Four of these carry the tray of a heated laboratory shaker. Each rises from a shaking plate in the dry drive space, through the chamber's floor, into air of up to 100 °C. Heights are from the plate's top face.

- Foot: a 5.5 mm hole in the 10 mm plate, for an M5 x 20 screw from below.
- Passage: a fixed sleeve of 16 mm bore, from 20.5 to 40.5 mm up. The stud circles in it with a radius of 1.5 mm and must never touch.
- Top: a drip washer, 25 x 1.5 mm with a 5.3 mm hole, its underside 53.5 mm up. On it stands a hexagon post with an M5 female thread 13 mm deep, which clamps the washer and carries the tray.
- Load: tray and plates, about 0.9 kg on four studs, pull with about 5 N on each at 1,200 rpm.
- The tray is earthed through the studs.
- Spilt samples and 70% ethanol reach the upper end.
- 2,400 a year.

Spills, ethanol and the earth path call for bare stainless steel, and 303 turns well from bar.

The diameter is 10 mm. In the 16 mm sleeve that leaves 3 mm all round, of which the orbit takes 1.5. A 12 mm stud would leave only 0.5 mm. Ten millimetres also keeps 2.5 mm of wall round the M5 thread in the foot. This thread is 12 mm deep, because the screw enters by 10 mm.

The body is 53.5 mm long and ends in a flat shoulder for the drip washer. Above it stands an M5 thread, 8 mm long. Its first 1.5 mm is a relief, 3.8 mm in diameter, so the thread can run out and the washer still lies flat. The relief is as long as the washer is thick, so the other 6.5 mm, chamfer included, go into the post. Both ends are chamfered 0.5 mm.

CAD program (FreeCAD, mm):

```python
"""Tray stud."""

import FreeCAD as App
import Part
from FreeCAD import Vector

EDGE, TAP_RUNOUT = 0.5, 3  # the chamfer on turned ends, and the drilled depth behind a blind thread
T = 1.5
DECK_Z = 94.5
DECK_UNDER = DECK_Z - T
PILLAR_THREAD = 12
RELIEF_W = 1.5
STUD_RELIEF = 3.8
SHOULDER_L = 2
PLATE_T = 10
CHASSIS_PILLAR_L = 40
CHASSIS_TOP = DECK_UNDER - CHASSIS_PILLAR_L
WEIGHT_T = 8
CRANK_RISE = WEIGHT_T + 2 * SHOULDER_L
TABLE_Z = CHASSIS_TOP + CRANK_RISE
STUD_D = 10
STUD_THREAD = 8
TRAY_POST = 15
DRIP_T = 1.5
TRAY_Z = 146.5
TRAY_T = 1.5
STUD_L = TRAY_Z - TRAY_T - TRAY_POST - DRIP_T - TABLE_Z - PLATE_T


def drilled(d, deep):
    """A blind hole up from z = 0, ending in the drill's point."""
    hole = Part.makeCylinder(d / 2, deep)
    point = Part.makeCone(d / 2, 0, 0.3 * d, Vector(0, 0, deep))
    return hole.fuse(point)


def tapped(d, deep):
    """A blind thread up from z = 0, and the tap drill's hole behind it."""
    thread = Part.makeCylinder(d / 2, deep)
    return thread.fuse(drilled({3: 2.5, 4: 3.3, 5: 4.2}[d], deep + TAP_RUNOUT))


def groove(d, floor, wide, place):
    return ring(d + 1, floor, wide).translated(place)


def ring(d, bore, h):
    return Part.makeCylinder(d / 2, h).cut(Part.makeCylinder(bore / 2, h))


stud = Part.makeCylinder(STUD_D / 2, STUD_L)
stud = stud.fuse(Part.makeCylinder(2.5, STUD_THREAD, Vector(0, 0, STUD_L))).removeSplitter()
ends = [
    e for e in stud.Edges
    if e.CenterOfMass.z < 0.01 or e.CenterOfMass.z > STUD_L + STUD_THREAD - 0.01
]
stud = stud.makeChamfer(EDGE, ends)
stud = stud.cut(groove(5, STUD_RELIEF, RELIEF_W, Vector(0, 0, STUD_L)))
stud = stud.cut(tapped(5, PILLAR_THREAD))

result = stud.removeSplitter()
Part.show(result)
```
